Four identical electrical contacts pass through the wall of a pool cleaner's sealed housing. Two take the charger, at 1 A and 12.6 V; two feel whether there is water. Take the wall's outer face as datum.

The wall is 5 mm thick here, with a 3.2 mm hole. Outside, the hole opens to 5.4 mm for a depth of 2, and an O-ring 3 × 1.5 goes in there. The charger's sockets fit 3 mm pins. They sit in a shroud 8 mm deep, and the contact should stay at least 1 mm inside its mouth. Inside the housing each lead ends in a ring tag, 0.3 thick with a 3.2 hole, which has to be clamped.

The outer end lives in chlorinated or salt water, 2 m down. We need 120,000 a year.

120,000 small round pieces a year, all alike, suit cold heading: little is wasted, and the thread can be rolled. Stainless 316 resists the pool's chlorides, and the pins are passivated after tumbling.

The shank is 3 mm throughout, as the charger's sockets and the O-ring want. In the 5.4 mm recess it leaves 1.2 mm for the 1.5 mm cord, a squeeze of a fifth. A collar, 6.4 × 1.3 mm, rests on the wall's face with 0.5 mm round the recess, less at its two flats, and keeps the ring in.

Outward the pin reaches 6.5 mm, so its tip stays 1.5 inside the shroud. Inward it reaches 10.5 mm, and the last 7 are threaded M3. Wall, tag and a 4 mm lock nut take 5 + 0.3 + 4 = 9.3 of that. The nut draws the collar home and clamps the tag in one go, provided that the pin is held. If it were round all over, it would turn with the lock nut as soon as that grips, before the collar is home. So the collar has two flats, 5.6 mm across, for a slotted tube to hold; they are headed with it, and still reach 0.1 mm past the recess. Both ends are chamfered.

The part in build123d (millimetres):

```python
"""Contact pin. Two take the charger's plug, two feel the water. An M3 nut draws the collar over an O-ring, and clamps the lead's tag."""

from build123d import *

HOUSING_Z = (21, 88)
PIN_D, PIN_Z, PIN_COLLAR, PIN_SEAT_Z = 3, (14.5, 31.5), (6.4, 1.3), 26
PIN_FLATS = 5.6  # across the collar: a slotted tube holds it there against the lock nut


def turned(points, rounds=()):
    """A section of (r, z) points turned about Z; rounds are (index of a point, radius)."""
    face = Face(Wire.make_polygon([(r, 0, z) for r, z in points]))
    for k, radius in rounds:
        face = face.fillet_2d(radius, [face.vertices().sort_by_distance((points[k][0], 0, points[k][1]))[0]])
    return Solid.revolve(face, 360, Axis.Z)


def contact_pin(thread=PIN_D):
    """Its section, from the end of the thread up to the contact's tip; the collar's seat on the wall's outer face is at 0, and +Z points out of the housing."""
    (tip, end), (collar, thick), r = (HOUSING_Z[0] - z for z in PIN_Z), PIN_COLLAR, PIN_D / 2
    shank = HOUSING_Z[0] - PIN_SEAT_Z + 1.5
    return [(0, end), (thread / 2 - 0.3, end), (thread / 2, end + 0.3), (thread / 2, shank - 0.3), (r, shank), (r, 0), (collar / 2, 0), (collar / 2, thick), (r, thick), (r, tip - 0.8), (r - 0.4, tip), (0, tip)]


with BuildPart() as pin:
    add(turned(contact_pin()))
    with GridLocations(0, PIN_FLATS + 2, 1, 2):  # the collar's flats
        Box(8, 2, 8, mode=Mode.SUBTRACT)

result = pin.part
```
